This is the bottom plate of the lift that raises a wafer cassette. It works in air.

Origin on the lift's axis, x right, y rearward. On top stands the spine, a plate 200 mm wide, from y −85 to −70; it alone carries your plate. A ball screw at (85, 10) turns in a 12 x 32 x 10 mm bearing, its shoulder level with your top. A 60 mm square motor sits on top near (−80, 10), shaft down: 50 mm pilot, four M5 on a 70 mm circle, shaft 47 mm. Pulleys of 24 teeth run below on a 450 mm belt of 5 mm pitch, to be tensioned here. An M6 stop stands at (0, −41).

Cover sheets fasten to your edges at x ±142.5 and y 56; the front sheet is at y −98.5. The screw pushes down with 700 N, or 2 kN if it jams. Ten a year.

One plate has to hold bearing, motor, stop and covers in line, so it is milled from 6061-T6 tooling plate, 285 x 148 x 20 mm.

The 20 mm thickness gives the bearing a 10 mm deep seat and a 10 mm ledge with a 26 mm hole. Screw thrust presses the bearing onto that ledge.

The belt sets the centres: (450 − 24 × 5) / 2 = 165 mm. The motor's pilot and screw holes are slots with 6 mm of travel along x, for tension. From below, the screw slots are sunk to leave 8 mm, so short M5 screws reach the motor.

Three sunk M6 screws go up into the spine. They are the weak spot, because the plate pries on the spine's front edge: 700 × 95 / 7.5 = 8.9 kN, or about 3 kN each. The ball screw also stands 85 mm off the middle, and the outer M6 screws are 130 mm apart, so the one on its side takes 700 × 85 / 130 = 0.46 kN more, or 3.4 kN. A 2 kN jam would make that 9.8 kN, past the 450 × 20.1 = 9.0 kN at which a stainless M6 (A2-70) yields. So the drive's torque limit must be set to hold the thrust to 1 kN, which puts 4.9 kN on that screw.

M4 threads in three edges take the covers.

CAD program (FreeCAD, mm):

```python
"""Lift foot plate."""

import FreeCAD as App
import Part
from FreeCAD import Vector
from math import cos, radians, sin

CLEAR = {3: 3.4, 4: 4.5, 5: 5.5, 6: 6.6, 8: 9, 10: 11, 12: 13.5}
CAP_HEAD = {3: 5.5, 4: 7, 5: 8.5, 6: 10, 8: 13, 10: 16, 12: 18}
BEARING = {"6801": (12, 14.9, 21, 5), "6201": (12, 18.4, 32, 10), "6902": (15, 19.2, 28, 7), "6006": (30, 38, 55, 13), "6020": (100, 115.9, 150, 24)}  # bore, inner ring, outside, width
TIGHT = 0.02
LEAD_IN = 0.5
MOTOR_PILOT = 50
MOTOR_CIRCLE = 70
MOTOR_SLOT = 6
SHEET = 1.5
SLIP = 0.1
LIFT_COVER_W = 288
LIFT_FOOT_T = 20
LIFT_PLATE_Y = (-92, 56)
SUNK_SLOT_W = 10
LIFT_GRIP = {"plate": 8.5, "carriage": 13}  # under sunk heads
SPINE_T = 15
SPINE_FACE = -70
SPINE_SCREW_X = (-65, 0, 65)
BALL_SCREW = (85, 10)
LIFT_MOTOR = (-80, 10)
LIFT_BUFFERS = ((0, -41), (55, -25))
LIFT_COVER_SCREW_Y = (-30, 35)
LIFT_GUARD_SCREW_X = 118
LIFT_TAP = {"carriage": 9, "platform": 14, "neck": 14, "cover": 12, "spine": 16}  # depths
LIFT_BEARING_LIP_D = 26
MOTOR_PLATE_T = 8
WAY = {"X": Vector(1, 0, 0), "Y": Vector(0, 1, 0), "Z": Vector(0, 0, 1)}


def point(axis, level, u, v):
    return {"X": Vector(level, u, v), "Y": Vector(u, level, v), "Z": Vector(u, v, level)}[axis]


def polar(r, angle, centre=(0, 0)):
    return centre[0] + r * cos(radians(angle)), centre[1] + r * sin(radians(angle))


def circle(d, count, centre=(0, 0)):
    """A bolt circle, straddling the axes."""
    return [polar(d / 2, 180 / count + 360 * k / count, centre) for k in range(count)]


def grid(us, vs):
    return [(u, v) for u in us for v in vs]


def both(size):
    return -size, size


def bore(d, start, end, at, axis="Z"):
    way = WAY[axis] * (end - start)
    return [Part.makeCylinder(d / 2, abs(end - start), point(axis, start, u, v), way) for u, v in at]


def pocket(w, h, start, end, at):
    """Round-ended slots along x."""
    r = h / 2
    a = w / 2 - r
    slots = []
    for x, y in at:
        p1 = Vector(x - a, y - r, start)
        p2 = Vector(x + a, y - r, start)
        p3 = Vector(x + a, y + r, start)
        p4 = Vector(x - a, y + r, start)
        wire = Part.Wire([
            Part.LineSegment(p1, p2).toShape(),
            Part.Arc(p2, Vector(x + a + r, y, start), p3).toShape(),
            Part.LineSegment(p3, p4).toShape(),
            Part.Arc(p4, Vector(x - a - r, y, start), p1).toShape(),
        ])
        slots.append(Part.Face(wire).extrude(Vector(0, 0, end - start)))
    return slots


def counterbore(d, face, through, at, axis="Z", grip=None):
    """Clearance holes whose cap screw heads lie 0.5 under the face, or on so much metal."""
    deep = abs(through - face) - grip if grip else d + 0.5
    holes = bore(CLEAR[d], face, through, at, axis)
    heads = bore(CAP_HEAD[d] + 1, face, face + deep * (1 if through > face else -1), at, axis)
    return holes + heads


def press_seat(d, face, floor, at, tight=TIGHT):
    """A bore along z, with a lead-in, that grips a ring or pin of that size."""
    r = (d - tight) / 2
    way = Vector(0, 0, floor - face)
    lead_ins = [Part.makeCone(r + LEAD_IN, r, LEAD_IN, Vector(x, y, face), way) for x, y in at]
    return bore(d - tight, face, floor, at) + lead_ins


def motor_slots(thick, at=(0, 0)):
    """Along x, for a motor's pilot and screws."""
    slots = []
    for d, places in ((MOTOR_PILOT + SLIP, [at]), (CLEAR[5], circle(MOTOR_CIRCLE, 4, at))):
        slots += pocket(d + MOTOR_SLOT, d, 0, thick, places)
    return slots


def lift_plate(thick):
    half = LIFT_COVER_W / 2 - SHEET
    y0, y1 = LIFT_PLATE_Y
    plate = Part.makeBox(2 * half, y1 - y0, thick, Vector(-half, y0, 0))
    taps = []
    for side in both(1):
        taps += bore(4, side * half, side * (half - LIFT_TAP["cover"]), grid(LIFT_COVER_SCREW_Y, [thick / 2]), "X")
    taps += bore(4, y1, y1 - LIFT_TAP["cover"], grid(both(LIFT_GUARD_SCREW_X), [thick / 2]), "Y")
    return plate.cut(taps)


def spine_screws():
    return grid(SPINE_SCREW_X, [SPINE_FACE - SPINE_T / 2])


part = lift_plate(LIFT_FOOT_T)
part = part.cut(counterbore(6, 0, LIFT_FOOT_T, spine_screws(), grip=LIFT_GRIP["plate"]))
part = part.cut(press_seat(BEARING["6201"][2], LIFT_FOOT_T, LIFT_FOOT_T - BEARING["6201"][3], [BALL_SCREW]))
part = part.cut(bore(LIFT_BEARING_LIP_D, 0, LIFT_FOOT_T, [BALL_SCREW]))
part = part.cut(motor_slots(LIFT_FOOT_T, LIFT_MOTOR))
part = part.cut(pocket(SUNK_SLOT_W + MOTOR_SLOT, SUNK_SLOT_W, 0, LIFT_FOOT_T - MOTOR_PLATE_T, circle(MOTOR_CIRCLE, 4, LIFT_MOTOR)))
part = part.cut(bore(6, 0, LIFT_FOOT_T, LIFT_BUFFERS[:1]))

result = part.removeSplitter()
Part.show(result)
```
